- Job: end a soft PVC tube in a hand-turned male Luer lock; liquid and bubbles must show.
- Datum: the tip's end face, z = 0, with z toward the tube.
- Female hub: 6% taper, mouth 4.270 to 4.315 mm, outside up to 6.73 mm. It needs a male cone of 3.925 to 4.027 mm at z = 0, with a bore of 2.9 mm at most.
- Lock ridges: a right-hand, two-start internal thread, specified separately. Leave them a plain 8.0 mm bore, starting at z = 2.3 and ending at z = 10.8.
- Tube: 4.76 ± 0.05 mm outside, bore not fixed; joined once, for good.
- Passage: 1.8 mm or more.
- Loads: 35 N pull, 0.12 N m from fingers, 3.3 bar.
- Environment: water and saline, 5 to 40 °C; alcohol wipes; ethylene oxide at 55 °C or gamma rays.
- Room: 12.5 mm across, 28 mm long.
- Number: 2,000,000 a year.

Clear, solvent-weldable to PVC and wanted by the million: that points to injection-moulded acrylic, in one piece with walls near 1 mm. Ordinary acrylic won't do: under stress, alcohol wipes craze it and can crack it until it leaks. It must be an impact-modified medical grade that its maker rates for alcohol, ethylene oxide and gamma rays; wipe locked samples and look for cracks before the grade is settled.

The cone starts at 3.976 mm, the middle of its band. Its bore widens from 2.1 mm at the tip to 2.7 mm at the tube seat, which keeps the wall at 0.94 to 1.01 mm and lets one pin draw out toward the tube.

The socket tapers from 4.88 to 4.62 mm, so a nominal tube enters freely and is squeezed by 0.14 mm at a flat seat 11.5 mm deep. 

Ten ribs, 0.25 mm proud, take the fingers' torque and keep the piece from turning while the thread core unscrews. An 11 mm rim stiffens the collar's open end. Its 0.2 mm flat takes an edge gate at the parting, so the scar stays off the seal and the bond. The collar's outside has 0.75° of draft, and inside corners at the web are rounded to 0.3 mm.

The part in FreeCAD (millimetres):

```python
"""Fitting."""

import math

import FreeCAD as App
import Part
from FreeCAD import Vector

LENGTH = 24.3
SHOULDER_Z = 12
WEB = 1.2
FLOOR_Z = SHOULDER_Z - WEB
ROOT_R = 0.3  # inside corners at the web
TIP_D = 3.976
TAPER = 0.06
TIP_R = 0.25
TIP_OUT = 2.3  # 2.1 at least, and the first full ridge ends within 3.2 of the tip
THREAD_D = 8
RIM_D = 11
RIM_H = 1.9
RIM_Z = TIP_OUT + RIM_H
COLLAR_D = 10.4  # between the ribs
SHOULDER_R = 0.5
DRAFT = math.tan(math.radians(0.75))
RIBS = 10  # evenly spaced
RIB_CIRCLE_D = 9.7
RIB_R = 0.6
RIB_END_R = 0.45
RIB_END_Z = SHOULDER_Z - 0.2
GATE_Y = RIM_D / 2 - 0.2  # a flat at the back keeps the gate's scar below the rim
PORT_D = 6.75
PORT_ROOT_D = 7
PORT_R = 0.2
SOCKET_D = 4.88
SOCKET_END_D = 4.62
SOCKET_DEPTH = 11.5
STOP_Z = LENGTH - SOCKET_DEPTH  # a flat seat for the tube's end
STOP_R = 0.15
LEAD_IN, LEAD_IN_D = 0.5, 5.3
BORE_D = 2.1
BORE_STOP_D = 2.7  # it widens toward the tube, which keeps the cone's wall even


def turned(*corners):
    """A half section revolved about Z; each corner is (r, z) or (r, z, fillet radius)."""
    points = [Vector(corner[0], 0, corner[1]) for corner in corners]
    path = []
    for i, corner in enumerate(corners):
        point = points[i]
        if len(corner) == 2:
            path.append([point])
            continue
        radius = corner[2]
        back = (points[i - 1] - point).normalize()
        ahead = (points[(i + 1) % len(points)] - point).normalize()
        half = back.getAngle(ahead) / 2
        reach = radius / math.tan(half)
        middle = point + (back + ahead).normalize() * (radius / math.sin(half) - radius)
        path.append([point + back * reach, middle, point + ahead * reach])
    edges = []
    for i, here in enumerate(path):
        edges.append(Part.LineSegment(path[i - 1][-1], here[0]).toShape())
        if len(here) == 3:
            edges.append(Part.Arc(*here).toShape())
    return Part.Face(Part.Wire(edges)).revolve(Vector(0, 0, 0), Vector(0, 0, 1), 360)


def grip_rib():
    """A round, drafted rib from the rim to the shoulder, with a domed end."""
    end = RIB_R - DRAFT * (RIB_END_Z - RIM_Z), RIB_END_Z
    return turned((0, RIM_Z), (RIB_R, RIM_Z), (*end, RIB_END_R), (0, RIB_END_Z))


tip = TIP_D / 2, 0
cone_root = (TIP_D + TAPER * FLOOR_Z) / 2, FLOOR_Z
collar_root = THREAD_D / 2, FLOOR_Z
collar_mouth = THREAD_D / 2, TIP_OUT
shoulder = COLLAR_D / 2 - DRAFT * (SHOULDER_Z - RIM_Z), SHOULDER_Z
port_root = PORT_ROOT_D / 2, SHOULDER_Z
port_end = PORT_D / 2, LENGTH
socket_end = SOCKET_END_D / 2, STOP_Z

# Cone, collar, web and socket
fitting = turned(
    (BORE_D / 2, 0), (*tip, TIP_R), (*cone_root, ROOT_R), (*collar_root, ROOT_R), collar_mouth,
    (RIM_D / 2, TIP_OUT), (RIM_D / 2 - DRAFT * RIM_H, RIM_Z), (COLLAR_D / 2, RIM_Z), (*shoulder, SHOULDER_R),
    (*port_root, ROOT_R), (*port_end, PORT_R), (LEAD_IN_D / 2, LENGTH), (SOCKET_D / 2, LENGTH - LEAD_IN),
    (*socket_end, STOP_R), (BORE_STOP_D / 2, STOP_Z),
)

# Grip ribs
rib = grip_rib().translated(Vector(-RIB_CIRCLE_D / 2, 0, 0))  # its seam faces inward
ribs = [rib.rotated(Vector(0, 0, 0), Vector(0, 0, 1), i * 360 / RIBS) for i in range(RIBS)]
fitting = fitting.multiFuse(ribs).removeSplitter()

# Gate flat
gate = [(GATE_Y, TIP_OUT), (RIM_D, TIP_OUT), (RIM_D, RIM_Z), (GATE_Y - DRAFT * RIM_H, RIM_Z)]
outline = Part.makePolygon([Vector(-RIM_D / 2, y, z) for y, z in gate + gate[:1]])
fitting = fitting.cut(Part.Face(outline).extrude(Vector(RIM_D, 0, 0)))

result = fitting.removeSplitter()
Part.show(result)
```
